The engine cover of a pump vehicle opens by 60° about two hinges at its front. This is the cover's half of each hinge.

Use the lower edge of the cover's front face as datum. The face is 2 mm sheet and leans forward by 12° towards the top. The hinge pin lies 29 mm up the face and 31.7 mm off it, and measures 11.75 mm. On the vehicle's deck two fixed lugs take the pin, with an 8 mm gap between them. The deck is 26 mm below the pin. Inside the cover, a 6 mm rib stands behind each hinge, on the same line.

The cover weighs 55 kg and is pushed up by gas struts; allow 1.5 kN on each hinge in any direction across the pin. Rain and road salt. Two on each vehicle, 160 a year.

With an 8 mm gap to fill, a 6 mm plate stands on edge and leaves 1 mm at each side for paint and for welding error. It is laser-cut from S235, which welds to both sheet and rib, and its eye is reamed to 12, so the pin turns with 0.25 mm of play.

The round end has a 14 mm radius. It clears the deck by 12 mm at any angle, and leaves 8 mm of steel round the eye: 1,500 / (2 × 8 × 6) = 16 MPa.

The foot is 50 long, centred on the pin, from 4 to 54 mm up the face. Thin sheet would dent under a short foot, but this one lies along the rib behind. A push at the pin along the face gives 1,500 × 31.7 / 2,500 = 19 MPa there. The flanks run straight from the foot to the round end.

The part in build123d (millimetres):

```python
"""Cover lug. z = 0 is the outside of the cover's front face; y runs up the face, from the pin's line 29 mm above the lower edge."""

import math
from functools import cache
from build123d import *

DECK = 1228
COVER_LOW = DECK + 4
COVER_TOP = 1346
COVER_BOW = 991
COVER_RAKE = 24
HINGE_Y = 1028
HINGE_Z = 1254
HINGE_PIN = 12
LUG_T = 6
CUT = Mode.SUBTRACT


def slope(a, b, out):
    """The plane of an end plate from a up to b: x across, y up the plate, z outward (out: -1 aft, 1 forward)."""
    return Plane((0, *a), x_dir=(-out, 0, 0), z_dir=(0, out * (b[1] - a[1]), -out * (b[0] - a[0])))


def lug(rise, r, foot, hole, t):
    """A plate with a round end and a hole, standing on z = 0."""
    with BuildSketch(Plane.YZ) as sketch:
        reach, lean = math.hypot(rise, foot / 2), math.atan2(foot / 2, rise)
        turn = lean + math.acos(r / reach)
        y, z = r * math.sin(turn), rise - r * math.cos(turn)
        with BuildLine():
            Polyline((-y, z), (-foot / 2, 0), (foot / 2, 0), (y, z))
            ThreePointArc((y, z), (0, rise + r), (-y, z))
        make_face()
        with Locations((0, rise)):
            Circle(hole / 2, mode=CUT)
    extrude(sketch.sketch, amount=t / 2, both=True)


COVER_FRONT = slope((COVER_BOW, COVER_LOW), (COVER_BOW + COVER_RAKE, COVER_TOP), 1)
HINGE_SEAT = COVER_FRONT.to_local_coords(Vector(0, HINGE_Y, HINGE_Z))


@cache
def make_cover_lug():
    with BuildPart() as part:
        lug(HINGE_SEAT.Z, 14, 50, HINGE_PIN, LUG_T)
    return part.part


result = make_cover_lug()
```
